The robot needs a chest: a white front cover that looks like a raised shield and protects the battery bay. The robot weighs 1.6 kg and will fall flat on this face with about 3 J. We make one a year.

Datum: centre plane, height 0 at the hip horns, depth 0 on the front frame's outer face.

- Fixing points: M2 threads at x ±27, height 32.5, and x ±33, height 101, all at depth 0.
- The frame's face ends at height 95.5; above it two tabs of the deck, from x ±21 to ±35.5, carry the upper threads. The face has a window at x ±18, heights 62 to 84, and two screw heads, 1.6 mm high, at x ±12, height 30.
- The deck's edge, at heights 108 to 110, runs out in a round lobe 38 mm wide and 8 mm deep. The cover must fit round it.
- The head turns just above, from height 111.
- The arms' forks turn close outside. Their inner faces stand at x ±42.3 at height 93, and lean 7° inward toward the top.
- Below height 27.5 the frame slopes forward at both sides, to 12 mm depth. Two upright guards, reaching 14 mm depth, stand beyond x ±21.5 up to height 20.8. The middle is free for the cover to reach down between them.

A single curved shell without a mould means printing. White ABS is tough enough for a cover that gets knocked, and its face can be polished. It prints rim down, so the supports stand inside.

The shell is about 2 mm thick. Low wings carry a raised shield, 18 mm deep, whose tongue hangs free between the guards. A plain shell would dent toward the frame in a fall, so four upright ribs and one cross rib stand inside it down to the frame. The top edge is a 4 mm brow, cut round the deck's lobe with 0.3 mm of gap.

The lower screws sit in round wells. The upper ones come close to the shield's flank, where a round well would leave a thin, sharp wall, so those wells are open outward as slots. Six slots, 1.9 mm wide, pierce the lower part of the shield.

The part in build123d (millimetres):

```python
"""Chest shield. x runs across, y is the height and z the depth, out from the frame."""

from build123d import *

MEDIUM = 2
M2_CLEAR = 2.2
DECK_Z = 110
DECK_X = 37.5
NECKLINE_W, NECKLINE_DEPTH, NECKLINE_GAP = 38, 8, 0.3  # a round lobe of the deck fills the chest's neckline
NECKLINE_R = (NECKLINE_W ** 2 / 4 + NECKLINE_DEPTH ** 2) / (2 * NECKLINE_DEPTH)
WALL = 2
WING_ROWS = ((29, 44.5, 10, 13.5), (61, 44.5, 8.5, 12.5), (DECK_Z, 37.5, 2.5, 6))  # height, half width, depth at edge and middle
SHIELD_DEPTH, SHIELD_CROWN_R, SHIELD_FOOT_DEPTH, SHIELD_BROW, SHIELD_BLEND = 18, 105, 9, 0.8, 2
SHIELD_FOOT = ((36.3, DECK_Z), (36.5, 88), (35.5, 64), (32, 45), (25, 27), (14.5, 11.5), (0, 6.5))  # half outline at its foot
SHIELD_FACE = ((33.5, DECK_Z), (32.5, 88), (28.5, 66), (24, 51), (17, 40.5), (9, 35), (0, 33.3))  # and at its full depth
VENTS = ((3.3, 14.8, 48.3), (3, 13.6, 43.9), (2.2, 10.8, 39.5))  # from x, to x, height
VENT_W = 1.9
CHEST_SCREWS, CHEST_SEATS, CHEST_WELLS = ((33, 101), (27, 32.5)), (3.5, 9.5), (6.6, 4.8)
WELL_RUN, WELL_WALL = 8, 1.3  # a well in a cover's flank is open outward, as a slot this long; the wall round the chest's wells
CHEST_RIBS, CHEST_CROSS_RIB, BROW_T = ((7, 88), (21, 54)), 88, 4  # ribs (x, foot) and a thick brow take a fall to frame and deck
BOTTOM = (Align.CENTER, Align.CENTER, Align.MIN)


def pair(x, y):
    return [(-x, y), (x, y)]


def wing_body(inset):
    """The low, bowed panel on which the shield stands; with an inset, the room inside it."""
    sections = []
    for k, (height, half, edge, middle) in enumerate(WING_ROWS):
        y, w, back = height + inset * (1, 0, -1)[k], half - inset, -1 if inset else 0
        arc = Edge.make_three_point_arc((w, y, edge - inset), (0, y, middle - inset), (-w, y, edge - inset))
        sections.append(Wire([arc, *Wire.make_polygon([(-w, y, edge - inset), (-w, y, back), (w, y, back), (w, y, edge - inset)], close=False).edges()]))
    return Solid.make_loft(sections, ruled=True)


def shield_section(half, top, z, inset):
    lift = [(x - inset * min(1, x / 20), y + inset * max(0, 1 - x / 30)) for x, y in half[1:]]
    points = [(half[0][0] - inset, top - inset), *lift]
    points = [(x, y, z) for x, y in points + [(-x, y) for x, y in reversed(points[:-1])]]
    return Wire([Edge.make_spline(points, parameters=list(range(len(points)))), Edge.make_line(points[-1], points[0])])


def shield_body(inset):
    """The raised shield, whose flank runs out into a tongue."""
    foot_top = DECK_Z - SHIELD_BROW / 2
    foot = shield_section(SHIELD_FOOT, foot_top, SHIELD_FOOT_DEPTH - inset * 0.8, inset)
    face = shield_section(SHIELD_FACE, DECK_Z - SHIELD_BROW, SHIELD_DEPTH + 0.3 - inset * 0.8, inset)
    root = shield_section(SHIELD_FOOT, DECK_Z - 0.1, 1 if not inset else -0.5, inset)
    crown = Solid.make_cylinder(SHIELD_CROWN_R - inset, 2 * DECK_Z, Plane((0, -10, SHIELD_DEPTH - SHIELD_CROWN_R), z_dir=(0, 1, 0)))
    return Solid.make_loft([root, foot, face], ruled=True) & crown


def outward_slots(screws, width):
    """A slot from each screw of a cover toward its side."""
    with BuildSketch() as slots:
        with Locations(*[p for x, y in screws for p in pair(x + WELL_RUN / 2, y)]):
            SlotCenterToCenter(WELL_RUN, width)
    return slots.sketch


screws = [p for x, z in CHEST_SCREWS for p in pair(x, z)]
low, upper = WING_ROWS[0][0], CHEST_SCREWS[0]
mouths = Pos(0, 0, CHEST_SEATS[0]) * outward_slots([upper], CHEST_WELLS[0])
with BuildPart() as skin:
    add(shield_body(0))
    fillet(skin.faces().filter_by(GeomType.CYLINDER)[0].edges(), SHIELD_BLEND)
    extrude(mouths, amount=SHIELD_DEPTH, mode=Mode.SUBTRACT)  # the upper wells open through the flank onto the wings
    add(wing_body(0))
    with Locations((0, low, SHIELD_FOOT_DEPTH - 0.5)):  # the tongue hangs free between the guards
        Box(100, 40, 20, align=(Align.CENTER, Align.MAX, Align.MAX), mode=Mode.SUBTRACT)
with BuildPart() as bosses:
    for x, foot in CHEST_RIBS:
        with Locations(*pair(x, (foot + DECK_Z) / 2)):
            Box(WALL, DECK_Z - foot, SHIELD_DEPTH, align=BOTTOM)
    with Locations((0, CHEST_CROSS_RIB)):
        Box(2 * CHEST_RIBS[-1][0], WALL, SHIELD_DEPTH, align=BOTTOM)
    with Locations((0, DECK_Z)):
        Box(2 * DECK_X, 2 * BROW_T, SHIELD_DEPTH, align=BOTTOM)
    for screw, well in zip(CHEST_SCREWS, CHEST_WELLS):
        with Locations(*pair(*screw)):
            Cylinder(well / 2 + WELL_WALL, SHIELD_DEPTH, align=BOTTOM)
    with BuildSketch():  # the upper bosses run into flank and brow
        r = CHEST_WELLS[0] / 2 + WELL_WALL
        with Locations(*pair(upper[0] + WELL_RUN / 2, upper[1] + WELL_RUN / 2)):
            RectangleRounded(WELL_RUN + 2 * r, WELL_RUN + 2 * r, r)
    extrude(amount=SHIELD_DEPTH)
with BuildPart() as room:
    add(wing_body(WALL))
    add(shield_body(WALL))
    add(bosses.part, mode=Mode.SUBTRACT)
with BuildPart() as chest:
    add(skin.part)
    add(room.part, mode=Mode.SUBTRACT)
    with Locations(*screws):
        Cylinder(M2_CLEAR / 2 + 0.1, SHIELD_DEPTH, align=BOTTOM, mode=Mode.SUBTRACT)
    for screw, seat, well in zip(CHEST_SCREWS, CHEST_SEATS, CHEST_WELLS):
        with Locations(*[(*p, seat) for p in pair(*screw)]):
            Cylinder(well / 2, SHIELD_DEPTH, align=BOTTOM, mode=Mode.SUBTRACT)
    with Locations(Location((0, DECK_Z - MEDIUM - NECKLINE_GAP, NECKLINE_DEPTH - NECKLINE_R), (-90, 0, 0))):
        Cylinder(NECKLINE_R + NECKLINE_GAP, BROW_T, align=BOTTOM, mode=Mode.SUBTRACT)
    with BuildSketch(Plane.XY.offset(SHIELD_FOOT_DEPTH)):
        for start, end, height in VENTS:
            with Locations(*pair((start + end) / 2, height)):
                SlotOverall(end - start, VENT_W)
    extrude(amount=SHIELD_DEPTH, mode=Mode.SUBTRACT)

result = chest.part
```
